Wheels for a light model aircraft: 100 a year, two on each. They roll on a dusty earth track with small stones, undriven and without grease.

Each turns on a fixed, straight steel axle of 2.5 mm diameter, between two collars that are 7 mm in diameter and 10.6 mm apart. The tyre is a standard rubber O-ring with a 64 mm bore and a 3 mm cord. It must stay on by its own stretch and be replaceable by hand.

A hard landing puts 9 N on the tyre toward the axle, and a sideways one about the same along it. Keep the wheel light, since it hangs on a springy leg. Datum for all sizes is the axle's axis, at the middle between the collars.

The O-ring fixes the rim. Its groove has a bottom diameter of 65.2 mm, which stretches the 64 mm ring by about 2%, enough to hold it and little enough to roll it on by hand. The groove fits the round cord and is 1 mm deep in a rim 4.8 mm wide, with 1.6 mm of wall underneath.

The hub is 10 mm long, which leaves 0.6 mm of end play between the collars. A long hub matters more than a thick one, because a side load at the tyre tries to tip the wheel on its axle. The 2.8 mm bore has 0.3 mm of play, so dust does not jam it, and nylon runs dry on steel.

Six spokes join hub and rim. Each is 3.2 mm deep along the axle and 1.6 mm thick. Turned the other way they would have half the section modulus against side loads.

I sinter it in PA12 with the bore upright, which keeps the bore round.

The model, in build123d:

```python
"""Wheel."""

from build123d import *

TYRE_BORE, TYRE_CORD, TYRE_STRETCH, RIM_W, RIM_DEPTH, SPOKES, SPOKE = 64, 3, 0.6, 4.8, 1.6, 6, (1.6, 3.2)  # the rim stretches the tyre's inner radius by TYRE_STRETCH
HUB_D = 6.5
HUB_L = 10
HUB_BORE = 2.8

root = TYRE_BORE / 2 + TYRE_STRETCH
with BuildPart() as part:
    with BuildSketch(Plane.XZ):
        with Locations((root - RIM_DEPTH, 0)):
            Rectangle(RIM_DEPTH + 1, RIM_W, align=(Align.MIN, Align.CENTER))
        with Locations((root + TYRE_CORD / 2, 0)):
            Circle(TYRE_CORD / 2, mode=Mode.SUBTRACT)
    revolve(axis=Axis.Z)
    with PolarLocations(0, SPOKES):
        Box(root - RIM_DEPTH / 2, *SPOKE, align=(Align.MIN, Align.CENTER, Align.CENTER))
    Cylinder(HUB_D / 2, HUB_L)
    Cylinder(HUB_BORE / 2, HUB_L, mode=Mode.SUBTRACT)
    chamfer([e for e in part.edges().filter_by(GeomType.CIRCLE) if abs(e.radius - HUB_BORE / 2) < 0.01], 0.3)

result = part.part
```
